This plate joins a solenoid valve to the wall of a pneumatic actuator and carries air at up to 8 bar; 20,000 are needed a year. Taking the centre of the solenoid's hole pattern as datum (x right, z up), the front needs G1/8 ports at x ±12, z 1, with 7.4 mm of full thread, and M5 holes at (-12, 16), (0, 16), (0, -16) and (12, -16), and the solenoid must sit flat. Behind, the actuator has M5 threads at x ±26, z 13, air holes of 3 mm at (-12, 2) and (12, 5.5), each ringed by an O-ring held in a 7.9 mm recess of the wall, and a bulge of radius 30 mm whose axis runs along x at z -17.5, 26.5 mm behind the flat wall, which it meets in a blend of radius 2 mm.

The hollow that clears the bulge runs straight along x, so it comes free with an extrusion. I saw 6063-T6 to 65 mm, machine it from front and back, and anodise it. The hollow has a radius of 30.3 mm, for 0.3 mm of clearance, or 0.07 mm at the blend.

Thickness follows from the ports. They are drilled flat-bottomed to 10.4 mm, so a 12 mm plate leaves 1.6 mm, or 1.3 mm where the hollow cuts under their lower edge. The back stays plain round the air holes, because the actuator's wall holds the O-rings.

Throats of 3 mm, 2.4 mm deep, run from the back into the ports. The right-hand one lies 4.5 mm above its port's centre, so only about half of it opens into the port. That restricts the flow on this side.

The two fixing screws sit in 5.3 mm counterbores, below the face, so that the solenoid lies flat.

The model, in FreeCAD:

```python
"""Port plate. Its origin is the centre of the solenoid's hole pattern, on the front face, and y runs to the back.
The names in _z, and the z of throats and namur_holes, count from the actuator's underside, 57.5 mm below that origin."""

import math

import FreeCAD as App
import Part
from FreeCAD import Vector

M5 = (5, 0.8)
G18 = (9.728, 0.907)                      # G1/8 to ISO 228
mouth = 0.2                               # countersink at a thread's mouth, a side
drill_angle = 140
body_w = 53
body_h = 80
axis_z = body_h / 2
swell_r = 30
plate_l, plate_h, plate_t, plate_z = 65, 40, 12, 57.5
plate_gap, plate_break = 0.3, 0.5
port_pitch, port_z, namur_rows = 24, 58.5, 32
port_thread, port_drill = 9, 10.4         # ISO 16030: 7.4 of full thread and a bottoming tap's lead
air_d, throat_depth = 3, 2.4
throats = [(-port_pitch / 2, 59.5), (port_pitch / 2, 63)]     # x, z: in line with the air holes in the actuator's wall
plate_screw_pitch, plate_screw_z = 52, 70.5
clear_d, sink_d, sink_h = 5.5, 9.5, 5.3
namur_holes = [(x, plate_z + side * namur_rows / 2) for side in (1, -1) for x in (0, -side * port_pitch / 2)]


def slope(angle):
    return math.tan(math.radians(angle))


def profile(points):
    """A closed outline on the XZ plane."""
    corners = [Vector(u, 0, v) for u, v in points]
    return Part.Face(Part.makePolygon(corners + corners[:1]))


def drilled(d, depth):
    """The room of a drilled hole below z = 0, with the drill's point."""
    section = profile([(0, 0), (d / 2, 0), (d / 2, -depth), (0, -depth - d / 2 / slope(drill_angle / 2))])
    return section.revolve(Vector(0, 0, 0), Vector(0, 0, 1), 360)


def tap_drill(thread):
    return round(thread[0] - thread[1], 1)


def tapped(thread, length, depth=None, flat=False, sink=mouth):
    """The room of a tapped hole below z = 0: countersink, thread and, if it is blind, the rest of the drilled hole."""
    r, core = thread[0] / 2, tap_drill(thread) / 2
    point = 0 if flat else core / slope(drill_angle / 2)
    end = [(core, -length), (core, -depth), (0, -depth - point)] if depth else [(0, -length)]
    section = profile([(0, 0), (r + sink, 0), (r, -sink), (r, -length), *end])
    return section.revolve(Vector(0, 0, 0), Vector(0, 0, 1), 360)


def plate_outline():
    """The plate's section at its left end, with the top back edge broken; its face lies at 0 and its back at plate_t."""
    corners = [Vector(-plate_l / 2, y, z) for y, z in (
        (0, -plate_h / 2),
        (plate_t, -plate_h / 2),
        (plate_t, plate_h / 2 - plate_break),
        (plate_t - plate_break, plate_h / 2),
        (0, plate_h / 2),
    )]
    return Part.Face(Part.makePolygon(corners + corners[:1]))


plate = plate_outline().extrude(Vector(plate_l, 0, 0))
# room for the actuator's round swell
plate = plate.cut(Part.makeCylinder(swell_r + plate_gap, plate_l,
                                    Vector(-plate_l / 2, plate_t + body_w / 2, axis_z - plate_z), Vector(1, 0, 0)))

from_front = App.Rotation(Vector(1, 0, 0), 90)
from_back = App.Rotation(Vector(1, 0, 0), -90)
holes = []

# the two ports, and the holes for the solenoid valve
for x in (-port_pitch / 2, port_pitch / 2):
    hole = tapped(G18, port_thread, port_drill, flat=True)
    hole.Placement = App.Placement(Vector(x, 0, port_z - plate_z), from_front)
    holes.append(hole)
for x, z in namur_holes:
    hole = tapped(M5, plate_t)
    hole.Placement = App.Placement(Vector(x, 0, z - plate_z), from_front)
    holes.append(hole)
for x in (-plate_screw_pitch / 2, plate_screw_pitch / 2):
    start = Vector(x, 0, plate_screw_z - plate_z)
    holes.append(Part.makeCylinder(clear_d / 2, plate_t, start, Vector(0, 1, 0)))
    holes.append(Part.makeCylinder(sink_d / 2, sink_h, start, Vector(0, 1, 0)))

# throats in the back
for x, z in throats:
    hole = drilled(air_d, throat_depth)
    hole.Placement = App.Placement(Vector(x, plate_t, z - plate_z), from_back)
    holes.append(hole)

for hole in holes:
    plate = plate.cut(hole)

result = plate
Part.show(result)
```
